In a servo's gear train this pinion turns with a brass wheel 1.6 mm thick, into whose 4.4 mm bore it is pressed, and together they run greased on a fixed 3 mm hardened pin at up to 2,550 rpm. Taking the wheel's underside as datum, it drives a brass wheel of 59 teeth (module 0.4, 20 degrees, profile shift -0.4) lying from 2.5 to 4.5 mm up, at 14.43 mm between centres, and another gear on the same pin rests on its top at 5.3 mm. It must pass 80 mN m at stall, for 20,000 servos a year.

The centre distance calls for 13 teeth, shifted by 0.4 module, which avoids undercut and answers the wheel's -0.4. That makes the root circle 4.5 mm. With a 3 mm pin inside, only about 0.7 mm of wall is left, and each tooth works 4.5 times as often as one of the wheel's. So it is 16MnCr5, turned, hobbed and case-hardened, with a ground bore.

The stub is knurled to 4.48 mm, just under the root circle, so the hob runs out over it. The ends of the teeth form the shoulder against the wheel.

The bore is 3.04 mm. It needs that room because the thin stub closes slightly as it is pressed in.

At 5.28 mm overall the pinion also serves as the spacer for the gear above. Its teeth run past both faces of the driven wheel, so end play never shortens the contact.

CAD program (CadQuery, mm):

```python
"""First pinion."""

import math
import cadquery as cq

SHIFT = 0.4
BACKLASH = 0.02


class Gear:
    def __init__(self, module, teeth, shift, backlash=BACKLASH, pressure=20):
        self.module = module
        self.teeth = teeth
        self.shift = shift
        self.backlash = backlash
        self.pressure = pressure


PINION_1 = Gear(0.4, 13, SHIFT)
FACE_1 = 1.6
FACE_2 = 2
EDGE = 0.2
FAST_GAP, GEAR_GAP = 0.9, 0.8  # over wheel 1, and between the other gears, each resting on its thrust face
FILM = 0.02  # grease on a thrust face
WHEEL_1_Z = 33.6
WHEEL_2_Z = WHEEL_1_Z + FACE_1 + FAST_GAP
PINION_3_Z = WHEEL_2_Z + FACE_2 + GEAR_GAP
PINION_1_L = PINION_3_Z - WHEEL_1_Z - FILM
STUB_1 = 4.4
KNURL_PRESS = 0.08  # interference of all knurls except the motor shaft's; they are drawn plain at their crests
PIN_BORE = 3.04  # the gears run on the pins; the bore leaves room for the stub, which closes as its wheel is pressed on


def turned(profile):
    """A round body from its half section of (diameter, z) points."""
    return (
        cq.Workplane("XZ")
        .polyline([(d / 2, z) for d, z in profile])
        .close()
        .revolve(360, (0, 0, 0), (0, 1, 0))
    )


def tip_d(gear):
    return gear.module * (gear.teeth + 2 + 2 * gear.shift)


def root_d(gear):
    return gear.module * (gear.teeth - 2.5 + 2 * gear.shift)


def at(r, a):
    return (r * math.cos(a), r * math.sin(a))


def flanks(gear):
    """Each involute tooth's two flanks as points from root to tip; the first tooth points along +x."""
    angle = math.radians(gear.pressure)
    base = gear.module * gear.teeth * math.cos(angle) / 2
    involute = lambda a: math.tan(a) - a
    half = lambda r: (math.pi / 2 + 2 * gear.shift * math.tan(angle) - gear.backlash / gear.module) / gear.teeth + involute(angle) - involute(math.acos(min(base / r, 1)))
    root = root_d(gear) / 2
    foot = root + 0.4 * gear.module
    rounding = [(root, 0.28 * gear.module), (root + 0.12 * gear.module, 0.12 * gear.module)]  # the root's fillet: radius, and width added
    flank = [(r, half(r) + more / r) for r, more in rounding + [(foot + (tip_d(gear) / 2 - foot) * k / 3, 0) for k in range(4)]]
    return [[[at(r, math.tau * k / gear.teeth + side * a) for r, a in flank] for side in (-1, 1)] for k in range(gear.teeth)]


def toothed(gear, z=0.0):
    """A gear's outline at height z."""
    teeth = flanks(gear)
    pitch = math.tau / gear.teeth
    outline = cq.Workplane("XY", origin=(0, 0, z)).moveTo(*teeth[0][0][0])
    for k, ((rising, falling), (following, _)) in enumerate(zip(teeth, teeth[1:] + teeth[:1])):
        outline = (
            outline.spline(rising[1:], includeCurrent=True)
            .threePointArc(at(tip_d(gear) / 2, k * pitch), falling[-1])
            .spline(falling[-2::-1], includeCurrent=True)
            .threePointArc(at(root_d(gear) / 2, (k + 0.5) * pitch), following[0])
        )
    return outline.close()


def bore_with_lead(diameter, length):
    return turned([(0, 0), (diameter + 2 * EDGE, 0), (diameter, EDGE), (diameter, length - EDGE), (diameter + 2 * EDGE, length), (0, length)])


gear = PINION_1
length = PINION_1_L
stub_d = STUB_1
stub_l = FACE_1
press = KNURL_PRESS

result = (
    cq.Workplane("XY")
    .circle((stub_d + press) / 2)
    .extrude(stub_l)
    .faces("<Z")
    .edges()
    .chamfer(EDGE)
    .union(toothed(gear, stub_l).extrude(length - stub_l))
    .cut(bore_with_lead(PIN_BORE, length))
)
```
